A raised step is needed at the back of a sample changer's deck, over its lift unit.

- Datum: carousel axis, deck's top face; x right, y back.
- Deck opening to cover: x -96 to 114, y 141.5 to 249. The lift unit stands 34.5 high in it.
- A column, 8 across, rises at (-20, 157) and may stand 1.5 off to any side. A collar, 25 across, is glued on the step round it and holds a wiper ring that covers the gap.
- A rinse port passes through at (88.6, 174.2): pilot 33, flange 48 on top.
- A cup, 45 across under its rim and 30 deep, hangs at the left, near (-128, 196).
- A separate end wall closes the left side at x -98.5. Its two arms reach out in front of and behind the cup's place, with M3 nuts at (-125, 156) and (-125, 236).
- Room: a rack of radius 118 turns in front; the deck ends at y 255 and x 130.
- Drips of water and ethanol. 100 a year.

The lift unit is 34.5 mm high, so the step's top lies 37 mm above the deck; under the 1.5 mm sheet that leaves 1 mm. Three bends turn the front, rear and right walls down from one blank of aluminium 5052, which folds and welds well. The walls are welded to the deck all round, so no spill gets under them.

On the left the top runs on flat as an ear to x -160, with a 46 mm opening for the cup. Two screws tie the ear to the end wall's arms, and its outer corners are cut off at 23 mm.

The front wall at y 138 clears the rack's rim by 20 mm. The rinse port's hole is 33.3 mm. The column's is 11 mm, its diameter plus 1.5 mm each way, and it is drilled only after welding, because bends and weld would shift it. Exposed cut edges are brushed to 0.2 mm.

CAD program (FreeCAD, mm):

```python
"""Hood. Origin on the step's top, over the carousel's axis."""

import math
import FreeCAD as App
import Part
from FreeCAD import Vector

SHEET = 1.5  # also the inside radius of its bends
EDGE = 2 * SHEET  # outside radius of a bend
SEAM = 0.2  # root gap of a corner seam; the ground bead is left undrawn
EDGE_ROUND = 0.2  # the hood is too large to tumble: both faces of its blank are brushed to this radius; small and covered holes are drawn square
DECK_Z = 97
STEP_Z = 134
HOOD_LEFT, HOOD_RIGHT, HOOD_FRONT, HOOD_REAR = -98.5, 120, 138, 254
HOOD_MIDDLE = (HOOD_FRONT + HOOD_REAR) / 2
EAR_END, EAR_CORNER, EAR_X, EAR_OPENING = -160, 23, -128, 46
EAR_SCREWS = [(-125, HOOD_MIDDLE - 40), (-125, HOOD_MIDDLE + 40)]


def polar(radius, angle, centre=(0, 0)):
    return centre[0] + radius * math.cos(math.radians(angle)), centre[1] + radius * math.sin(math.radians(angle))


COLUMN, COLUMN_D, ARM_ANGLE, REACH = (-20, 157), 8, 9, 110
WIPER_FLOAT = 1.5
COLUMN_HOLE = COLUMN_D + 2 * WIPER_FLOAT
RINSE = polar(REACH, ARM_ANGLE, COLUMN)
RINSE_HOLE = 33.3
CLEARANCE = {2.5: 2.9, 3: 3.4, 4: 4.5}


def block(x0, x1, y0, y1, z0, z1):
    return Part.makeBox(x1 - x0, y1 - y0, z1 - z0, Vector(x0, y0, z0))


def bore(d, depth, spot):
    return Part.makeCylinder(d / 2, depth, Vector(spot[0], spot[1], -depth))


def edges_at(shape, x=None, y=None, z=None):
    """The edges whose centres have the given coordinates."""
    return [edge for edge in shape.Edges
            if all(want is None or abs(have - want) < 1e-3 for have, want in zip(edge.CenterOfMass, (x, y, z)))]


low, x, y0, y1 = DECK_Z - STEP_Z, HOOD_RIGHT - EDGE, HOOD_FRONT + EDGE, HOOD_REAR - EDGE

EAR_TOP = [(EAR_END + EAR_CORNER, y0), (HOOD_LEFT, y0), (HOOD_LEFT, y1), (EAR_END + EAR_CORNER, y1),
           (EAR_END, y1 - EAR_CORNER), (EAR_END, y0 + EAR_CORNER)]
HOOD_HOLES = [((EAR_X, HOOD_MIDDLE), EAR_OPENING), (RINSE, RINSE_HOLE), *[(spot, CLEARANCE[3]) for spot in EAR_SCREWS]]

# ear
points = [Vector(px, py, 0) for px, py in EAR_TOP]
ear = Part.Face(Part.makePolygon(points + points[:1])).extrude(Vector(0, 0, -SHEET))
ear = ear.makeFillet(3, [edge for edge in edges_at(ear, z=-SHEET / 2) if edge.CenterOfMass.x < HOOD_LEFT - 1])
ear = ear.makeFillet(EDGE_ROUND, [edge for edge in edges_at(ear, z=0) + edges_at(ear, z=-SHEET)
                                  if edge.CenterOfMass.x < HOOD_LEFT - 1])

# top with front and rear walls
outside = block(HOOD_LEFT, HOOD_RIGHT, HOOD_FRONT, HOOD_REAR, low, 0)
outside = outside.makeFillet(EDGE, edges_at(outside, y=HOOD_FRONT, z=0) + edges_at(outside, y=HOOD_REAR, z=0))
inside = block(HOOD_LEFT - 1, HOOD_RIGHT + 1, HOOD_FRONT + SHEET, HOOD_REAR - SHEET, low - 1, -SHEET)
inside = inside.makeFillet(SHEET, edges_at(inside, y=HOOD_FRONT + SHEET, z=-SHEET)
                           + edges_at(inside, y=HOOD_REAR - SHEET, z=-SHEET))
hood = outside.cut(inside).cut(block(x, HOOD_RIGHT, y0, y1, -SHEET, 0))

# right wall
outside = block(x - 1, HOOD_RIGHT, y0 + SEAM, y1 - SEAM, low, 0)
outside = outside.makeFillet(EDGE, edges_at(outside, x=HOOD_RIGHT, z=0))
inside = block(x - 2, HOOD_RIGHT - SHEET, y0 - 1, y1 + 1, low - 1, -SHEET)
inside = inside.makeFillet(SHEET, edges_at(inside, x=HOOD_RIGHT - SHEET, z=-SHEET))
hood = hood.fuse(outside.cut(inside)).removeSplitter()
hood = hood.fuse(block(HOOD_RIGHT - SHEET, HOOD_RIGHT, HOOD_FRONT + SHEET + SEAM, HOOD_REAR - SHEET - SEAM, low, -EDGE)).removeSplitter()

hood = hood.makeFillet(EDGE_ROUND, edges_at(hood, z=(low - EDGE) / 2))  # the walls' ends; their feet lie in the weld on the deck
hood = hood.fuse(block(HOOD_LEFT, 0, y0, y1, -SHEET, 0)).removeSplitter()  # the top runs on into the ear at full thickness
hood = hood.fuse(ear).removeSplitter()
for spot, d in [*HOOD_HOLES, (COLUMN, COLUMN_HOLE)]:
    hood = hood.cut(bore(d, SHEET, spot))
hood = hood.makeFillet(EDGE_ROUND, [edge for edge in hood.Edges if isinstance(edge.Curve, Part.Circle)
                                    and abs(edge.Curve.Radius - EAR_OPENING / 2) < 1e-3])  # the ear's opening

result = hood
Part.show(result)
```
